In a 220 V motor, this part keeps a coil's enamelled wires off the steel of their slot. Radii are from the motor's axis.

- Slot: 60 mm long, between parallel-sided teeth 5.2 mm wide at 15° pitch. Its shoulders are at radius 40; its round floor has a 3.9 mm radius about a centre at radius 50. The mouth toward the axis is 2.6 mm wide.
- A separate closing strip will cover the mouth from inside and needs to overlap this part by about 3 mm on both flanks.
- The wires leave both ends straight for 3 mm, then spread sideways.
- It goes in from the end of the slot before the coil, and everything is varnished afterwards.
- Winding temperature up to 130 °C.
- 144,000 a year.

Every 0.1 mm of insulation takes room from copper, so I use 0.25 mm PET film. It withstands several kilovolts and suits 130 °C. The blank is cut on a steel-rule die and formed hot into a U that follows the flanks and the round floor, with 0.02 mm left for varnish.

The legs run in to radius 40.3, right up under the tooth tips. That gives the closing strip its 3 mm of overlap and leaves only the last 0.3 mm of each flank bare, behind that strip.

The liner is 65 mm long, so it stands 2.5 mm out of each end. There it guards the wires at the sharp edge of the last sheet, and it ends before they begin to spread at 3 mm.

The part in build123d (millimetres):

```python
"""Slot liner. About the motor's axis, in the slot along +x."""

import math
from build123d import *

SHEET_T, SHEETS = 0.5, 120
STACK = SHEET_T * SHEETS
SLOTS = 24
SLOT_PITCH = 360 / SLOTS
TOOTH_W = 5.2
SLOT_FROM = 40
SLOT_CENTRE = 50
FILM_T, CUFF = 0.25, 2.5  # the film's thickness, and how far it stands out of each end of the slot
VARNISH = 0.02
LINER_FROM = SLOT_FROM + 0.3  # it runs up into the corners under the tooth tips


def lean(height, angle):
    return height * math.tan(math.radians(angle))


def polar(radius, angle):
    return radius * math.cos(math.radians(angle)), radius * math.sin(math.radians(angle))


def slot_half_width(x, inset=0):
    """The teeth have parallel flanks, so a slot widens outward."""
    return lean(x, SLOT_PITCH / 2) - (TOOTH_W / 2 + inset) / math.cos(math.radians(SLOT_PITCH / 2))


SLOT_R = polar(SLOT_CENTRE, SLOT_PITCH / 2)[1] - TOOTH_W / 2


def slot_outline(start, inset):
    """A slot along +x, less inset on its flanks and floor."""
    near, (x, y) = slot_half_width(start, inset), polar(SLOT_R - inset, 90 + SLOT_PITCH / 2)
    with BuildSketch() as flat:
        with BuildLine():
            Polyline((SLOT_CENTRE + x, y), (start, near), (start, -near), (SLOT_CENTRE + x, -y))
            ThreePointArc((SLOT_CENTRE + x, -y), (SLOT_CENTRE + SLOT_R - inset, 0), (SLOT_CENTRE + x, y))
        make_face()
    return flat.sketch


with BuildPart() as liner:
    with BuildSketch(Plane.XY.offset(-CUFF)):
        add(slot_outline(LINER_FROM, VARNISH))
        add(slot_outline(SLOT_FROM, VARNISH + FILM_T), mode=Mode.SUBTRACT)
    extrude(amount=STACK + 2 * CUFF)

result = liner.part
```
